Wanted: the spring that shuts a toy claw, 200,000 a year.

It sits round the claw's pin, which is 5.4 mm across at its barbs, in a round room 8 mm wide and 5.2 mm long. One end pushes each jaw. With the claw shut, the two ends point in opposite directions, both 3.4 mm to the same side of the axis, one 1.9 mm above the middle and one 1.9 mm below, in slots 1.2 mm wide, 9.6 mm long and as high as the room.

The jaws open by 60 degrees. Shut, they need at least 15 N mm. Fully open, a child's thumb should not have to overcome more than 45 N mm. It must keep its force through years of indoor play, and it must not bind on the pin when the claw is open.

Force is needed at rest and must not climb too far over 60 degrees, which calls for a soft torsion spring with preload.

Spring steel wire of 0.7 mm, with 5 coils of 6.8 mm mean diameter when the claw is shut and two 9 mm legs, gives about 21.5 N mm per radian. Wound up by 45 degrees when shut, it gives 17 N mm. Another 60 degrees brings it to 39 N mm.

At that point the bending stress is 32 × 39 / (π × 0.7³), or about 1,160 MPa. Wire this thin stands around 2,000 MPa, so it should not set.

The coil is 7.5 mm outside and, at a pitch of 0.75 mm, 4.45 mm long, so it fits the room. Opening winds it tighter: the inside shrinks from 6.1 to about 5.9 mm and still clears the 5.4 mm barbs. A coiler makes it in one run, legs straight, with no hooks to form.

CAD program (FreeCAD, mm):

```python
"""Claw spring. A torsion spring about z, as it lies in the shut claw; opening winds it tighter."""

import FreeCAD as App
import Part
from FreeCAD import Vector

SPRING_WIRE = 0.7
SPRING_D = 6.8
SPRING_COILS = 5
SPRING_PITCH = 0.75
SPRING_LEG = 9
LEG_AT = SPRING_PITCH * SPRING_COILS / 2  # above and below the middle

r = SPRING_D / 2
tail = Part.LineSegment(Vector(r, -SPRING_LEG, -LEG_AT), Vector(r, 0, -LEG_AT)).toShape()
coil = Part.makeHelix(SPRING_PITCH, 2 * LEG_AT, r).translated(Vector(0, 0, -LEG_AT)).Edges[0]
coil_end = coil.valueAt(coil.LastParameter)
end_leg = Part.LineSegment(coil_end, Vector(r, SPRING_LEG, LEG_AT)).toShape()
path = Part.Wire([tail, coil, end_leg])

section = Part.Circle(Vector(r, -SPRING_LEG, -LEG_AT), Vector(0, 1, 0), SPRING_WIRE / 2)
spring = path.makePipeShell([Part.Wire([section.toShape()])], True, False)

result = spring
Part.show(result)
```
